- Grips a drone's arm tube between two flat plates, one of which carries the motor. Two of these parts close round the tube at each of two places.
- The tube is carbon, 16 mm outside. It must not be crushed or notched.
- Datum: the face against the plate. The tube's axis lies 11.75 mm from it; the plates are 23.5 mm apart.
- M2.5 screws run through both plates, 11 mm either side of the tube's axis.
- The motor pulls up with 15 N and must not turn round the tube.
- The motor can be set level before the screws are tightened.
- Outdoor use, low mass.
- 8,000 a year.

At 8,000 a year a small mould pays, provided one shape serves above and below the tube. Glass-filled nylon, PA6-GF30, is light, stiff enough for 15 N and kinder to carbon than metal edges.

Each part is a block 28 mm wide, 5.5 mm thick and 11.5 mm high, with a half-round seat of 8 mm radius. Two of them leave a 0.5 mm gap between the plates, so the screws squeeze the tube before the blocks meet.

The screw holes are 2.8 mm at the narrow end and leave 1.6 mm to the seat.

Solid nylon under the seat would sink as it cools. Two pockets from the plate side follow the seat's curve and leave an even 1.5 mm wall, with a rib between them. Block and holes have 0.6° of draft and the pockets 1°, so the part leaves a plain two-plate mould parted at the plate face.

The part in CadQuery (millimetres):

```python
"""Motor clamp. One half of a tube clamp; it stands on the face that meets the motor plate."""

import math
import cadquery as cq

DRAFT = 1
CLEAR_D = 2.8
TUBE_D = 16
BOX_GAP = 23.5
BOX_SCREW_PITCH = 22
CLAMP_W, CLAMP_T, CLAMP_SPLIT = 28, 5.5, 0.5
CLAMP_CORE, CLAMP_CORE_AT, CLAMP_CORE_DEPTH, CLAMP_WALL = (7, 2.4), 4.6, 7, 1.5  # coring under the motor plates
SLOPE = math.tan(math.radians(DRAFT))
CLAMP_H = (BOX_GAP - CLAMP_SPLIT) / 2


def clamp_coring():
    """Two pockets that leave an even wall under the tube's seat."""
    length, width = CLAMP_CORE
    outline = (
        cq.Sketch()
        .push([(0, -CLAMP_CORE_AT), (0, CLAMP_CORE_AT)])
        .rect(width, length)
        .reset()
        .vertices()
        .fillet(CLAMP_WALL / 2)
    )
    wall = (
        cq.Workplane("YZ", origin=(0, 0, BOX_GAP / 2))
        .circle(TUBE_D / 2 + CLAMP_WALL)
        .extrude(CLAMP_T / 2, both=True)
    )
    return cq.Workplane("XY").placeSketch(outline).extrude(CLAMP_CORE_DEPTH, taper=DRAFT).cut(wall)


coring = clamp_coring()
tube = cq.Workplane("YZ", origin=(0, 0, BOX_GAP / 2)).circle(TUBE_D / 2).extrude(CLAMP_T, both=True)
screws = (
    cq.Workplane("XY")
    .pushPoints([(0, -BOX_SCREW_PITCH / 2), (0, BOX_SCREW_PITCH / 2)])
    .circle(CLEAR_D / 2 + CLAMP_H * SLOPE * 0.6)
    .extrude(CLAMP_H, taper=DRAFT * 0.6)
)
clamp = (
    cq.Workplane("XY")
    .rect(CLAMP_T, CLAMP_W)
    .extrude(CLAMP_H, taper=DRAFT * 0.6)
    .cut(tube)
    .cut(screws)
    .cut(coring)
)

result = clamp
```
